On top of a tablet press's pedestal, this part closes the upper spindle bearing and holds a 105 x 130 x 12 mm lip seal, which keeps the grease in and dirt out while the spindle turns at 110 rpm. Measured from the pedestal's top face, the bearing's bore is 139.97 mm, its turning cone begins level with the face, four M5 threads lie on a 155 mm circle, and the turret's hub, 136 mm across, turns 15 mm above. A plate with a 170 mm bore is later lowered over the pedestal with the cover in place; 40 covers are needed a year.

Height is the tight dimension. Of the 15 mm under the turning hub, the cover uses 14 and leaves 1. The 12 mm seal is sunk flush into its top, on a shoulder 3 mm thick that reaches 1 mm into the bearing's bore. The screw heads stand higher, but on their 155 mm circle they are outside the 136 mm hub.

The flange is 168 mm across, so the 170 mm plate passes with 1 mm a side.

A spigot of 139.92 x 3 mm centres the cover in the bearing's own bore. Its inside is relieved to 133 mm, clear of the turning cone and rollers. The cover carries no bearing load, so mild steel is enough, zinc plated against rust.

It is turned from hollow bar, which saves drilling out the middle. The seal's seat is bored in soft jaws true to the spigot; if it ran out, the lip would press on one side and gape on the other.

CAD program (build123d, mm):

```python
"""Bearing cover."""

from math import cos, radians, sin
from build123d import *

def polar(r, angle, about=(0, 0)):
    return about[0] + r * cos(radians(angle)), about[1] + r * sin(radians(angle))


def circle_of(d, count, start=0, about=(0, 0)):
    return [polar(d / 2, start + 360 * k / count, about) for k in range(count)]


HERE = Location()
PEDESTAL_D = 170
BEARING_COVER_H = 14
BEARING_COVER_SCREWS = circle_of(155, 4, 45)
SEALS = {"Worm seal": (45, 62, 8), "Top seal": (105, 130, 12), "Spindle seal": (72, 100, 10), "Cam seal": (65, 100, 10), "Nose seal": (20, 35, 7),
         "Feeder seal": (12, 18, 3)}  # bore, outside, width
BEARINGS = {  # bought name, bore, outside, width
    "Top bearing": ("tapered roller bearing 32018", 90, 140, 32),
    "Bottom bearing": ("tapered roller bearing 32016", 80, 125, 29),
    "Steady bearing": ("cylindrical roller bearing NU 210 C3", 50, 90, 20),
    "Cam bearing": ("cylindrical roller bearing NU 1012 C3", 60, 95, 18),  # in both the inner ring has no ribs, and floats as the frame springs
    "Worm bearing": ("tapered roller bearing 30309", 45, 100, 27.25),
    "Roll bearing": ("sealed full-complement roller bearing NNF 5014 C3", 70, 110, 54),
    "Feeder bearing": ("sealed ball bearing 6801-2RS C3", 12, 21, 5),  # in these two, both rings are pressed and take up the extra clearance
}
CLEAR = {3: 3.4, 4: 4.5, 5: 5.5, 6: 6.6, 8: 9, 10: 11, 12: 13.5, 16: 17.5}
RUN = 0.05
ADD = Mode.ADD
CUT = Mode.SUBTRACT
CENTRE = [(0, 0)]


def bearing_bore(d):
    """A bearing's seat in a housing: K7 if it is small, else N7."""
    return d - (0.01 if d < 80 else 0.03)


def pull(sketch, start, end, axis="Z", mode=ADD, place=HERE):
    """Extrudes a sketch from start to end along an axis."""
    plane = {"X": Plane.YZ.offset(min(start, end)), "Y": Plane.XZ.offset(-max(start, end)), "Z": Plane.XY.offset(min(start, end))}[axis]
    seat = place * plane.location
    extrude(sketch.moved(seat).faces(), amount=abs(end - start), dir=Plane(seat).z_dir, mode=mode)


def discs(d, start, end, at=CENTRE, axis="Z", mode=ADD, place=HERE):
    with BuildSketch(mode=Mode.PRIVATE) as outline:
        with Locations(*at):
            Circle(d / 2)
    pull(outline.sketch, start, end, axis, mode, place)


def holes(d, start, end, at=CENTRE, axis="Z", place=HERE):
    discs(d, start, end, at, axis, CUT, place)


def shape(points):
    """A closed outline; a third number rounds that corner."""
    flat = [p[:2] for p in points]
    clockwise = sum(a[0] * b[1] - a[1] * b[0] for a, b in zip(flat, flat[1:] + flat[:1])) < 0
    with BuildSketch(mode=Mode.PRIVATE) as outline:
        Polygon(*(flat[::-1] if clockwise else flat), align=None)
        for x, y, r in (p for p in points if len(p) == 3):
            fillet(outline.vertices().sort_by_distance((x, y, 0))[0], r)
    return outline.sketch


def turned(profile, mode=ADD, place=HERE, span=(0, 360)):
    """Revolves an outline of (radius, z) about z."""
    seat = place * Rot(0, 0, span[0]) * Plane.XZ.location
    revolve(shape(profile).moved(seat).faces(), Axis(place.position, Plane(place).z_dir), span[1] - span[0], mode=mode)


def shaft(start, steps, mode=ADD, place=HERE, lead=1):
    """A stepped round from (diameter, z of its end) steps, with a lead-in at both ends; a third number chamfers that step's own edges."""
    metal = 1 if mode == ADD else -1
    radii, profile, z = [step[0] / 2 for step in steps], [], start
    for k, (d, end, *edge) in enumerate(steps):
        low, high = (min(sum(edge), max(metal * (d / 2 - radii[n]), 0)) if 0 <= n < len(steps) else lead for n in (k - 1, k + 1))
        profile += [(d / 2 - metal * low, z), (d / 2, z + low), (d / 2, end - high), (d / 2 - metal * high, end)]
        z = end
    turned([(0, start), *dict.fromkeys((round(r, 6), round(h, 6)) for r, h in profile), (0, z)], mode, place)


_, seal, deep = SEALS["Top seal"]
with BuildPart() as cover:
    shaft(-3, [(bearing_bore(BEARINGS["Top bearing"][2]) - RUN, 0), (PEDESTAL_D - 2, BEARING_COVER_H)], lead=0.5)
    shaft(-3, [(seal + 3, -1), (seal - 10, BEARING_COVER_H - deep), (seal, BEARING_COVER_H)], CUT, lead=0.5)
    holes(CLEAR[5], 0, BEARING_COVER_H, BEARING_COVER_SCREWS)

result = cover.part
```
